Lower half of a push-switch housing, 100,000 a year. The plunger moves along x; z = 0 is the joint with the upper half. Dimensions in mm.

- Plunger: 14 diameter at the mouth, x = 32. Behind it a 16 diameter flange, x = 28.05 to 29.45, must stop after 3 of travel. Its stem is 3 diameter.
- Return spring: 8 diameter, seated at x = 16.
- Board: 16 x 16, x = -1 to 0. Its socket, 11 wide and 13 high, opens at x = -14.
- Upper half: pegs 1.85 diameter, 2.6 long, at (5, -9) and (20.5, 6.8). Its mounting lug reaches down past the joint to z = -3.9, where y < -12.15 and x = -11.85 to 15.45; this half must stay clear of it.
- A clip-on sleeve, 1.25 thick, wraps both halves from x = -4 to 26.5 and lies flush at z = -11.6 and y = 11.3. Its catch hooks in 0.7 deep where y < -8.

A hard push brings 30 N on the stop, shared by both halves.

The sleeve holds the halves together, so this half needs no screws, only two 2 mm holes for the pegs. A 1.3 mm step lets the sleeve lie flush, and a further 0.7 mm groove takes its catch. The inside stops at 8.65 mm depth, which leaves 0.95 mm of wall under that groove.

Cross ribs do the rest. One at x = 16 seats the spring and lets the stem through. Two hold the board between them. A fourth, 8 mm wide and 1.6 mm thick, stops the flange. Its 15 N share acts about 1.65 mm from the root: 15 x 1.65 / 3.4 = 7 MPa, low for ABS.

The plunger is guided in a 14.3 mm opening, 2.5 mm long. The flange behind it keeps the plunger from coming out.

All ribs and half-round openings face the joint. An injection mould with two plates can form them without slides.

The part in CadQuery (millimetres):

```python
"""Switch case."""

import math
import cadquery as cq

DRAFT = 0.7


def drafted(corners, z0, z1, inset=0.0):
    """A flat shape drawn from z0 to z1, narrowing toward z1."""
    profile = cq.Workplane("XY").polyline(corners).close()
    if inset:
        profile = profile.offset2D(-inset, "intersection")
    solid = profile.extrude(abs(z1 - z0), taper=DRAFT)
    if z1 < z0:
        solid = solid.mirror("XY")
    return solid.translate((0, 0, z0))


def oblong(x0, x1, y0, y1):
    return [(x0, y0), (x1, y0), (x1, y1), (x0, y1)]


def block(x0, x1, y0, y1, z0, z1):
    return cq.Workplane("XY", origin=(x0, y0, z0)).box(x1 - x0, y1 - y0, z1 - z0, centered=False)


def rod(diameter, x0, x1):
    """A round bore along x."""
    return cq.Workplane("YZ", origin=(x0, 0, 0)).circle(diameter / 2).extrude(x1 - x0)


PEG_D = 2
SOCKET_W, SOCKET_H, SOCKET_L = 13, 11, 13
SMALL_BOARD_T = 1.0
TOUCH_X0, TOUCH_X1, TOUCH_TOP, TOUCH_H, TOUCH_WALL = -14, 32, 11.3, 11.6, 1.3
SLEEVE_X0, SLEEVE_X1, CATCH_Y, CATCH_H = -4, 26.5, -8, 0.7
PLUNGER_D = 14
PLUNGER_TRAVEL = 3
STEM_D = 3
GUIDE_L, GUIDE_PLAY = 2.5, 0.3  # the plunger's barrel fills 1.8 of this bore even when it is pressed home
SEAT_X = 16
TOUCH_BOARD_X = TOUCH_X0 + SOCKET_L
FLANGE_X = TOUCH_X1 - GUIDE_L
TOUCH_PEGS = [(5, -9), (20.5, 6.8)]

TOUCH_PLAN = [
    (TOUCH_X0, -9.5),
    (TOUCH_X0 + 3, -12.1),
    (TOUCH_X1 - 3, -12.1),
    (TOUCH_X1, -9.5),
    (TOUCH_X1, 9),
    (TOUCH_X1 - 5, 11.5),
    (TOUCH_X0 + 6, 11.5),
    (TOUCH_X0, 9),
]

# Seen along y, both ends taper: (x, z).
TOUCH_FLANK = [
    (TOUCH_X0, 0),
    (TOUCH_X1, 0),
    (TOUCH_X1, 8.7),
    (TOUCH_X1 - 4.5, TOUCH_H),
    (TOUCH_X0 + 3.5, TOUCH_H),
    (TOUCH_X0, 9.4),
]


def touch_section(inset=0.0, foot=-12.0):
    """Across x: (y, z), drawn over the whole length."""
    top, side = TOUCH_TOP - inset, TOUCH_H - inset
    lean = side * math.tan(math.radians(DRAFT))
    solid = (
        cq.Workplane("YZ", origin=(TOUCH_X0, 0, 0))
        .polyline([(foot, 0), (top, 0), (top - lean, side), (foot + lean, side)])
        .close()
        .extrude(TOUCH_X1 - TOUCH_X0)
    )
    solid = solid.edges("|X").edges(">Z").edges("<Y").fillet(2)
    return solid.edges("|X").edges(">Z").edges(">Y").fillet(4.2 - inset)


def touch_room():
    inner = TOUCH_WALL + CATCH_H + 0.95
    return (
        touch_section(inner, TOUCH_WALL - 12)
        .intersect(drafted(oblong(TOUCH_X0, FLANGE_X, -14, 14), 0, TOUCH_H))
        .intersect(drafted(TOUCH_PLAN, 0, TOUCH_H, inset=TOUCH_WALL))  # the wall follows the cut corners
    )


def touch_half():
    half = (
        touch_section()
        .intersect(drafted(TOUCH_PLAN, 0, TOUCH_H))
        .intersect(cq.Workplane("XZ").polyline(TOUCH_FLANK).close().extrude(14, both=True))
    )
    sleeve = drafted(oblong(SLEEVE_X0 - 0.2, SLEEVE_X1 + 0.2, -14, 14), TOUCH_H, 0)
    half = half.cut(sleeve.cut(touch_section(TOUCH_WALL)))
    half = half.cut(
        block(SLEEVE_X0 - 0.2, SLEEVE_X1 + 0.2, -14, CATCH_Y, TOUCH_H - TOUCH_WALL - CATCH_H, TOUCH_H)
    )  # the sleeve's catch
    half = half.cut(touch_room())

    half = half.union(drafted(oblong(SEAT_X - 1.3, SEAT_X, -11.2, 9.3), TOUCH_H - 2.2, 0))
    half = half.union(
        drafted(oblong(FLANGE_X - PLUNGER_TRAVEL - 3.1, FLANGE_X - PLUNGER_TRAVEL - 1.5, -4, 4), TOUCH_H - 2.2, 6)
    )  # the plunger's stop
    for x in (TOUCH_BOARD_X - 0.65, TOUCH_BOARD_X + SMALL_BOARD_T + 0.65):  # the board stands between two ribs
        half = half.union(drafted(oblong(x - 0.6, x + 0.6, -5, 5), TOUCH_H - 2.2, SOCKET_W / 2 + 0.1))

    # openings for the stem, the plunger and the socket
    half = half.cut(rod(STEM_D + GUIDE_PLAY, 0, SEAT_X + 1))
    half = half.cut(rod(PLUNGER_D + GUIDE_PLAY, FLANGE_X - 1, TOUCH_X1))
    half = half.cut(
        drafted(
            oblong(TOUCH_X0 - 1, TOUCH_X0 + 2, -SOCKET_H / 2 - 0.1, SOCKET_H / 2 + 0.1), 0, SOCKET_W / 2 + 0.05
        )
    )

    # round bosses, narrower toward the parting plane
    height = TOUCH_H - 2.2
    tip = 4 / 2 - height * math.tan(math.radians(DRAFT))
    for x, y in TOUCH_PEGS:
        half = half.union(cq.Workplane(cq.Solid.makeCone(tip, 4 / 2, height, cq.Vector(x, y, 0))))
    return half


pegs = cq.Workplane("XY").pushPoints(TOUCH_PEGS).circle(PEG_D / 2).extrude(-2.9)

result = touch_half().mirror("XY").cut(pegs)
```
